This plate is the floor-standing base of a hexapod motion platform, 40 a year, indoors, at most 1.2 m across; it ties six leg joints to the floor and its weight helps against tipping, while the whole machine must stay under 200 kg. From the centre, the joints sit at radius 475 mm, 9.5° either side of 90°, 210° and 330°, each with a Ø74 flange, a Ø40 × 2.5 spigot and four tapped M6 holes, 40 mm apart square to the pair's centreline and 45 mm along it; M12 caster stems, 15 mm long with 6 mm locknuts, stand at radius 475 on those centrelines, and M16 levelling feet at radius 440 at 30°, 150° and 270°. An electronics box, with a Ø290 air inlet in its floor, is held by M6 screws at (±128, 100) and (±98, −122), and each leg bears up to 1.3 kN at rest.

Weight low down is useful here, so the plate is S235 steel, laser-cut, Ø1,050 × 10 mm and about 62 kg. Twice the thickness would use up too much of the 200 kg, and the 15 mm caster stems wouldn't reach their locknuts; at 10 mm they have 5 mm left for them.

The diameter leaves 13 mm outside the joint flanges. Each caster stands 78 mm to the side of its two joints, so leg loads reach the floor over a short lever.

Joint spigots drop into Ø40.5 holes, wide enough for a laser-cut edge, and Ø6.6 holes let the joint screws in from below. Caster, foot and box holes are tapped, so the stems can be set before they are locked. A Ø290 opening feeds air to the box. The outline and the vent get 0.5 mm chamfers because hands meet them, the spigot holes get the same, and the plate is painted black.

The part in FreeCAD (millimetres):

```python
"""Base plate."""

import math
import FreeCAD as App
import Part
from FreeCAD import Vector

CLEARANCE = {3: 3.4, 4: 4.5, 5: 5.5, 6: 6.6}
EDGE_BREAK = 0.5  # on cut edges that a hand meets
CASTER_CIRCLE = 950
CASTER_STEM = 12
BASE_D, BASE_T = 1050, 10
FOOT_CIRCLE = 880
FOOT_STEM = 16
BASE_VENT_D = 290  # lets air up into the electronics box
PAIRS = (330, 90, 210)  # where the pairs of legs stand
LOWER_CIRCLE, LOWER_SPREAD = 950, 9.5
PILOT_D = 40
BASE_HOLE_D = PILOT_D + 0.5  # cut by laser
YOKE_BOLT_PITCH = (40, 45)
TRAY_SCREWS = [(128, 100), (-128, 100), (98, -122), (-98, -122)]


def polar(radius, angle):
    return radius * math.cos(math.radians(angle)), radius * math.sin(math.radians(angle))


def corners(length, width, x=0, y=0):
    return [(x + i * length / 2, y + j * width / 2) for i, j in ((1, 1), (-1, 1), (-1, -1), (1, -1))]


YOKE_BOLTS = corners(*YOKE_BOLT_PITCH)
CASTERS = [polar(CASTER_CIRCLE / 2, a) for a in PAIRS]
FEET = [polar(FOOT_CIRCLE / 2, a + 60) for a in PAIRS]
SIDES = [(pair, side) for pair in PAIRS for side in (-1, 1)]
BASE_SEATS = [
    App.Placement(
        Vector(*polar(LOWER_CIRCLE / 2, pair + side * LOWER_SPREAD), 0),
        App.Rotation(Vector(0, 0, 1), pair + side * 90),
    )
    for pair, side in SIDES
]


def yoke_bolts(seats):
    return [tuple(s.multVec(Vector(*bolt, 0)))[:2] for s in seats for bolt in YOKE_BOLTS]


def holes(points, diameter):
    return [Part.makeCylinder(diameter / 2, BASE_T + 2, Vector(x, y, -1)) for x, y in points]


part = Part.makeCylinder(BASE_D / 2, BASE_T)
part = part.cut(holes([(0, 0)], BASE_VENT_D) + holes([tuple(s.Base)[:2] for s in BASE_SEATS], BASE_HOLE_D))
part = part.makeChamfer(EDGE_BREAK, [e for e in part.Edges if isinstance(e.Curve, Part.Circle)])
part = part.cut(
    holes(yoke_bolts(BASE_SEATS), CLEARANCE[6])
    + holes(TRAY_SCREWS, 6)
    + holes(CASTERS, CASTER_STEM)
    + holes(FEET, FOOT_STEM)
)

result = part
Part.show(result)
```
